This part passes a robot joint's torque, 200 N·m at peak, from the gear to the next link. Heights run from the link's seam toward the gear, on the joint axis.

- Link's neck: bore 103 mm, shoulder at 6, end at 17.5. Behind the shoulder, radius 49 mm is free.
- Sixteen countersunk M4 holes pass radially through the neck at height 11.4, the first at 11.25°. A 4 mm pin at 0°, height 13.5, engages the neck's slot.
- Gear ring: 85 mm outside, face at 15, twelve M4 screws on a 77 mm circle. It must run true, and grease must stay inside.
- Shaft bearing, 42 × 7 mm, front face at 15: free to slide, with a spring washer 2 mm high behind it.
- Cable tube, 15 mm bore: 30 mm flange seated at height 4, three M2 threads on a 24.4 mm circle.
- 3,000 a year.

Everything here is round and must share one axis, so the plate is turned from 6061-T6. Gear recess, bearing seat and tube recess all open toward the gear, and can be cut in one clamping.

The disc is 9 mm thick. A 2 mm rim with an 85.03 mm recess centres the gear ring. Twelve screws share the peak torque: 200 / (12 × 0.0385) = 433 N each. An O-ring groove inside their circle keeps grease in.

The 42.02 mm bearing seat is 9 mm deep, for 7 mm of bearing and 2 mm of spring, and lets the bearing slide. A hub behind the disc holds the tube's flange, and its mouth is rounded to 1.8 mm for the cables.

The outside is 102.9 mm. Its radial threads lie at height 11.5, 0.1 mm beyond the neck's holes, so the countersunk heads pull the plate onto the shoulder.

The part in build123d (millimetres):

```python
"""Large output plate."""

import math
from dataclasses import dataclass
from functools import cache
from build123d import *

FIT, GEAR_FIT, LEAD = 0.02, 0.015, 0.5  # play on the radius, and on the pilots that centre a gear: the middle of H7/h6; lead-in chamfer
NECK_FIT, SEAT_PRESS, STRETCH = 0.05, 0.008, 0.979  # play in a neck; interference of bearing, bush and dowel; a rubber ring's bore as a share of its seat
PIN_BACK = 4
PIN_SUNK = 1
PITCH = {2: 0.4, 3: 0.5, 4: 0.7, 6: 1.0, 20: 1.5}
CLEARANCE = {2: 2.2, 3: 3.4, 4: 4.5, 6: 6.6, 10: 11}
SUNK_HEAD = {2: 3.8, 3: 5.6, 4: 7.5}  # DIN 965


@dataclass(frozen=True)
class Size:
    """One size of joint. Z runs from the seam at the output toward the lid, X toward the branch."""

    name: str
    r: float  # outside radius at the seams
    belly: tuple  # widest radius, and its height
    lid_r: float
    axis_z: float  # height of the branch's axis
    branch: float  # from the joint's axis to the branch's seam
    rim: tuple  # height of the housing's rim: far side, middle, branch side
    lid_edge: tuple  # the same for the lid's lower edge
    ring: float  # width of the seam ring
    skirt: float  # where the housing begins
    neck_r: float  # the neck that holds the next piece under ring and band
    bore_r: float
    neck: float
    seat: float
    neck_screws: int
    neck_screw: float
    screw: int  # thread of the neck's and the gear's screws
    gear_r: float  # the gear and its bearing
    race_r: float
    spline_r: float
    cup_r: float
    gear_z: tuple  # circular spline's face, bearing's face, flexspline's flange, bearing plate, housing's shoulder
    gear_circle: float
    gear_screw: float
    output_circle: float
    output_screws: int
    output_screw: float
    seals: tuple  # bores of the O-rings at the output and at the bearing plate
    shaft_r: float
    shaft_ring: tuple  # thickness, width and groove depth of the snap ring that holds the wave generator: SW 30 or SW 25
    wave_stock: float  # of the wave spring behind the floating bearing
    rotor: tuple  # inside radius, outside radius, length
    stator: tuple  # outside radius, length
    lid_screws: tuple  # radius, count, first angle
    preload: tuple  # force and stock of the brake's wave spring
    board_r: float
    heat_block: tuple  # section of its bar

    @property
    def screw_z(self):
        return (self.ring + self.skirt) / 2

    @property
    def pin(self):
        """Diameter and length of the pin that clocks a spigot."""
        return self.screw, 2 * self.screw

    @property
    def slot_z(self):
        """The floor of that pin's slot."""
        return self.neck - PIN_BACK - self.pin[0] / 2 - 0.3

    @property
    def seal_stretch(self):
        """How much a gap band's radii grow as it goes onto its neck."""
        return round(SEAL_STRETCH * self.neck_r, 1)

    @property
    def band_bore(self):
        return round(STRETCH * self.neck_r, 1)

    @property
    def band_edge(self):
        return tuple(z + GASKET_FITTED for z in self.rim)

    @property
    def bearing_r(self):
        return self.shaft_r + BEARING_SECTION

    @property
    def room_r(self):
        return self.gear_r + 1

    @property
    def web(self):
        return self.gear_z[4] + 1 + self.stator[1]

    @property
    def deck(self):
        """The face that carries the brake's catch and the boards."""
        return self.web + WEB + POCKET

    @property
    def ledge(self):
        return self.deck + (LID_POST if self is LARGE else DRIVE_Z + BOARD + POSTS[2]) + WALL


LARGE = Size("Large", r=58, belly=(60.6, 66), lid_r=58.8, axis_z=79, branch=67, rim=(75, 114, 139.5), lid_edge=(97, 126, 143), ring=7.5, skirt=15.5,
             neck_r=55.5, bore_r=51.5, neck=17.5, seat=6, neck_screws=16, neck_screw=10, screw=4, gear_r=55, race_r=45.5, spline_r=42.5, cup_r=31.5,
             gear_z=(15, 22, 44, 47.5, 52), gear_circle=51, gear_screw=40, output_circle=38.5, output_screws=12, output_screw=25, seals=(67, 93),
             shaft_r=15, shaft_ring=(1.5, 2.3, 0.4), wave_stock=0.46, rotor=(17.5, 29.5, 21), stator=(47, 29),
             lid_screws=(52, 4, 45), preload=(170, 0.48), board_r=54, heat_block=(40, 20))
BEARING_WIDTH = 7
BEARING_SECTION = 6
WAVE_FITTED = 2
CORD, GROOVE_WIDTH, GROOVE_DEPTH = 1, 1.5, 0.8
TUBE_R, TUBE_WALL, TUBE_SEAT, HUB, HUB_MOUTH = 9, 1.5, 11, 13, 1.8  # cable tube; its end and the hub's face below the circular spline; radius of the hub's mouth
TUBE_FLANGE_R = 15
TUBE_SCREWS = (12.2, 3, 0)
WALL, BOARD = 2.2, 1.6  # mouldings, circuit boards
SEAL_STRETCH = 0.011
GASKET_FITTED = 2
POSTS = (12, 8, 16)
LID_POST = 50
WEB = 4.5
POCKET = 7
ENCODER_Z = POSTS[0]
DRIVE_Z = ENCODER_Z + BOARD + POSTS[1]


def polar(r, angle):
    return r * math.cos(math.radians(angle)), r * math.sin(math.radians(angle))


def bolt_circle(r, count, first=0):
    return [polar(r, first + 360 * k / count) for k in range(count)]


def facing(z, points, up=True):
    """Places on a level face, with Z out of the work."""
    return [Pos(x, y, z) * Rot(0 if up else 180, 0, 0) for x, y in points]


def radial(r, z, angles):
    """Places on a round face, with Z out of the work."""
    return [Rot(0, 0, a) * Pos(r, 0, z) * Rot(0, 90, 0) for a in angles]


def neck_places(s, r, draw=0):
    return radial(r, s.screw_z - draw, [360 * (k + 0.5) / s.neck_screws for k in range(s.neck_screws)])


def pin_place(s, r):
    return sideways(r, s.neck - PIN_BACK)


def pin_depth(s):
    """How deep the clocking pin is pressed into a spigot."""
    return s.pin[1] + PIN_SUNK - (s.neck_r - s.bore_r)


def output_holes(s):
    return bolt_circle(s.output_circle, s.output_screws)


def half_section(points):
    """A closed outline of (radius, height), to revolve about Z."""
    with BuildSketch(Plane.XZ) as sketch:
        with BuildLine():
            Polyline(*points, close=True)
        make_face()
    return sketch.sketch


def ring_section(r0, r1, z0, z1):
    return half_section([(r0, z0), (r1, z0), (r1, z1), (r0, z1)])


def tap_depths(d, engaged):
    """Depths of thread and of drilled hole for a screw that goes in so far."""
    return engaged + 2 * PITCH[d], engaged + 4 * PITCH[d]


@cache
def tapped(d, engaged):
    """A blind tapped hole, from Z = 0 down."""
    thread, drilled = tap_depths(d, engaged)
    core = (d - PITCH[d]) / 2
    with BuildPart() as hole:
        revolve(half_section([(0, 0.2), (d / 2, 0.2), (d / 2, -thread), (core, -thread), (core, -drilled), (0, -drilled - 0.6 * core)]), Axis.Z)
    return hole.part


@cache
def countersunk(d, depth, deeper=0):
    """A countersunk clearance hole, from Z = 0 down."""
    head, r = SUNK_HEAD[d] / 2 + deeper, CLEARANCE[d] / 2
    with BuildPart() as hole:
        revolve(half_section([(0, 0.1), (head + 0.1, 0.1), (r, r - head), (r, -depth), (0, -depth)]), Axis.Z)
    return hole.part


@cache
def pointed(d, depth):
    """A blind hole that ends in the drill's point, from Z = 0 down."""
    with BuildPart() as hole:
        revolve(half_section([(0, 0), (d / 2, 0), (d / 2, -depth), (0, -depth - 0.3 * d)]), Axis.Z)
    return hole.part


def sideways(x, z):
    """The frame of a neck that points along X."""
    return Location(Plane(origin=(x, 0, z), x_dir=(0, 0, 1), z_dir=(1, 0, 0)))


def output_plate_outline(s):
    face, r, rim = s.gear_z[0], s.bore_r - NECK_FIT, s.neck - 0.5
    seat, floor, hub = s.bearing_r + FIT / 2, face - BEARING_WIDTH - WAVE_FITTED, face - HUB
    pilot, tube, way = s.spline_r + GEAR_FIT, TUBE_FLANGE_R + FIT, TUBE_R - TUBE_WALL - 0.2
    return [(way, hub), (seat + 2, hub), (seat + 4, hub + 2), (seat + 4, s.seat), (r - LEAD, s.seat), (r, s.seat + LEAD), (r, rim - LEAD), (r - LEAD, rim),
            (pilot + LEAD, rim), (pilot, rim - LEAD), (pilot, face), (seat + LEAD, face), (seat, face - LEAD), (seat, floor), (seat - 2.8, floor),
            (seat - 2.8, floor - 0.5), (tube + 0.3, floor - 0.5), (tube, floor - 0.8), (tube, face - TUBE_SEAT), (way, face - TUBE_SEAT)]


def tube_screw_places(s):
    return facing(s.gear_z[0] - HUB, bolt_circle(*TUBE_SCREWS), up=False)


def groove_section(bore, z0, z1):
    r = (bore + CORD) / 2
    return ring_section(r - GROOVE_WIDTH / 2, r + GROOVE_WIDTH / 2, z0, z1)


def neck_engaged(s):
    return s.neck_screw - (s.neck_r - s.bore_r)


s = LARGE

face = s.gear_z[0]
with BuildPart() as part:
    revolve(half_section(output_plate_outline(s)), Axis.Z)
    fillet(part.edges().group_by(Axis.Z)[0].sort_by(SortBy.RADIUS)[0], HUB_MOUTH)
    with Locations(tube_screw_places(s)):
        add(countersunk(2, HUB - TUBE_SEAT), mode=Mode.SUBTRACT)
    revolve(groove_section(s.seals[0], face - GROOVE_DEPTH, face), Axis.Z, mode=Mode.SUBTRACT)
    with Locations(output_holes(s)):
        Hole(CLEARANCE[s.screw] / 2)
    with Locations(neck_places(s, s.bore_r)):
        add(tapped(s.screw, neck_engaged(s)), mode=Mode.SUBTRACT)
    with Locations(pin_place(s, s.bore_r)):
        add(pointed(s.pin[0] - 2 * SEAT_PRESS, pin_depth(s) + 0.5), mode=Mode.SUBTRACT)

result = part.part
```
